Pool hoses come in 32 and 38 mm bore, and the same connector must take either, held by an ordinary clip. It joins the hose to a water treatment unit, one at each end, so we need 40,000 a year.

Measure from the end face of the unit's neck. The neck has a socket there, 58 mm wide and 14 mm deep, then a flat face out to 68 mm diameter. Outside 65.6 mm diameter that face may carry a moulding mark up to 0.5 mm high. The joint must seal on the flat face, by a standard O-ring, and come apart by hand year after year.

A loose nut pulls the connector on. It is put over from the hose end, has a hole of 52 mm through a shoulder 6.5 mm thick, and is 69.3 mm wide inside. Its flat seat reaches out to 65 mm diameter.

Flow is up to 10 m³/h at 2.5 bar, in salt water up to 45 °C.

Two hose sizes on one connector mean a stepped tail: 38 mm outside first, then 32 mm, 85 mm long in all. Each step ends in twin beads, 0.9 mm proud, behind which the clip holds the hose. With 38 mm hose and a strong pump the thin end can be sawn off just past the 38 mm step's beads, 55 mm from the spigot's tip, which widens the bore from 26.4 to about 32 mm.

It is moulded in PVC, which chlorinated water doesn't harm. The wall is 2.8 mm on the hose steps.

A 5 mm flange bears on the neck's face. Its groove is 2 mm deep for a 58 x 2.5 mm O-ring, so the ring is squeezed 20%. The ring presses at up to 32.3 mm radius, and π x 32.3² x 0.25 MPa makes 820 N for the nut to hold. Beyond 32.8 mm the flange stands back 0.6 mm, clear of the moulding mark.

A 57.4 mm spigot, 5.5 mm long, only centres the tail, so it pulls out freely. Sixteen gussets brace the flange and still pass through the nut's hole.

The model, in FreeCAD:

```python
"""Hose tail. z = 0 is the spigot's tip, and z points toward the hose; the end face of the unit's neck lies at z = SPIGOT_L."""

import math

import FreeCAD as App
import Part
from FreeCAD import Vector

DRAFT = 1
PLAY = 0.3  # between mouldings
SOCKET_D = 58
FACE_D = 68
NUT_SHOULDER = 6.5
NUT_HOLE = 52
SEAT_R, GATE_ROOM = 32.8, 0.6  # outside this radius the nut's seat and the tail's flange stand back from the vestige of the neck's gate
HOSE_BIG, HOSE_SMALL, TAIL_WALL, BEAD = 38, 32, 2.8, 0.9  # for 38 and 32 mm hose
TAIL_L, TAIL_STEP, TAIL_COLLAR = 85, 57, 22
SPIGOT_L, FLANGE_T = 5.5, 5
UNION_CORD, UNION_RING, GROOVE_W = 2.5, 58, 3.2  # O-ring 58 x 2.5, a little stretched, in the flange's face
GROOVE_Z = SPIGOT_L + 0.8 * UNION_CORD
GUSSETS, GUSSET_T = 16, 1.6
COLLAR_FILLET, GROOVE_FILLET = 1.5, 0.4


def tail_bore():
    """The water way of the hose tail, as points (r, z)."""
    wide, big, small = SOCKET_D / 2 - PLAY - TAIL_WALL, HOSE_BIG / 2 - TAIL_WALL, HOSE_SMALL / 2 - TAIL_WALL
    return [(wide, 0), (wide - 0.2, SPIGOT_L), (big + 0.4, SPIGOT_L + 5), (big - 0.1, TAIL_STEP - 2), (small + 0.2, TAIL_STEP + 2), (small - 0.2, TAIL_L)]


def polyline(*points):
    return Part.makePolygon([Vector(r, 0, z) for r, z in points])


def arc(*points):
    return Part.Arc(*[Vector(r, 0, z) for r, z in points]).toShape()


def rounded(before, corner, after, radius):
    """The start, middle and end of the arc that rounds a corner, as points (r, z)."""
    p = Vector(corner[0], 0, corner[1])
    u = (Vector(before[0], 0, before[1]) - p).normalize()
    v = (Vector(after[0], 0, after[1]) - p).normalize()
    half = u.getAngle(v) / 2
    setback = radius / math.tan(half)
    middle = p + (u + v).normalize() * (radius / math.sin(half) - radius)
    return [(q.x, q.z) for q in (p + u * setback, middle, p + v * setback)]


def beads(r, z):
    """Twin beads, behind which the hose is clamped."""
    return [arc((r, z), (r + BEAD, z + 1.2), (r + BEAD / 2, z + 2)),
            arc((r + BEAD / 2, z + 2), (r + BEAD, z + 2.8), (r, z + 4))]


spigot, groove, back = SOCKET_D / 2 - PLAY, UNION_RING / 2 + 0.1, SPIGOT_L + FLANGE_T
big, small, root = HOSE_BIG / 2, HOSE_SMALL / 2, NUT_HOLE / 2 - 0.5
collar = big + BEAD + 0.2
foot = (collar + 0.2, back + 2.5)

# gusset, drafted on all sides, with its outer corner cut off at 45 degrees
height = TAIL_COLLAR - back - 0.5
inset = height * math.tan(math.radians(DRAFT))
gusset = Part.makeWedge(big, 0, -GUSSET_T / 2, -GUSSET_T / 2 + inset, big + inset,
                        root - 0.2, height, GUSSET_T / 2, GUSSET_T / 2 - inset, root - 0.2 - inset)
gusset.rotate(Vector(0, 0, 0), Vector(1, 0, 0), 90)
gusset.translate(Vector(0, 0, back))
shoulder = back + NUT_SHOULDER
slope = Part.Face(polyline((root, shoulder), (root, shoulder + height), (root - height, shoulder + height), (root, shoulder)))
slope.translate(Vector(0, -GUSSET_T, 0))
gusset = gusset.cut(slope.extrude(Vector(0, 2 * GUSSET_T, 0)))

# section
groove_in, groove_out = (groove, GROOVE_Z), (groove + GROOVE_W - 0.1, GROOVE_Z)
inner = rounded((groove, SPIGOT_L), groove_in, groove_out, GROOVE_FILLET)
outer = rounded(groove_in, groove_out, (groove + GROOVE_W, SPIGOT_L), GROOVE_FILLET)
neck = rounded((root, back), foot, (collar, TAIL_COLLAR), COLLAR_FILLET)
section = Part.Wire([
    polyline((small, TAIL_L - 2), (small - 0.3, TAIL_L), *reversed(tail_bore()), (spigot - 0.6, 0), (spigot - 0.1, 0.6), (spigot, SPIGOT_L),
             (groove, SPIGOT_L), inner[0]),
    arc(*inner),
    polyline(inner[2], outer[0]),
    arc(*outer),
    polyline(outer[2], (groove + GROOVE_W, SPIGOT_L),
             (SEAT_R, SPIGOT_L), (SEAT_R + 0.1, SPIGOT_L + GATE_ROOM), (FACE_D / 2, SPIGOT_L + GATE_ROOM), (FACE_D / 2 - 0.05, back),
             (root, back), neck[0]),
    arc(*neck),
    polyline(neck[2], (collar, TAIL_COLLAR), (big, TAIL_COLLAR + 1), (big, TAIL_STEP - 7)),
    *beads(big, TAIL_STEP - 7),
    polyline((big, TAIL_STEP - 3), (big, TAIL_STEP), (small, TAIL_STEP + 3), (small, TAIL_L - 6)),
    *beads(small, TAIL_L - 6),
])
part = Part.Face(section).revolve(Vector(0, 0, 0), Vector(0, 0, 1), 360)
part = part.multiFuse([gusset.rotated(Vector(0, 0, 0), Vector(0, 0, 1), i * 360 / GUSSETS) for i in range(GUSSETS)])

result = part.removeSplitter()
Part.show(result)
```
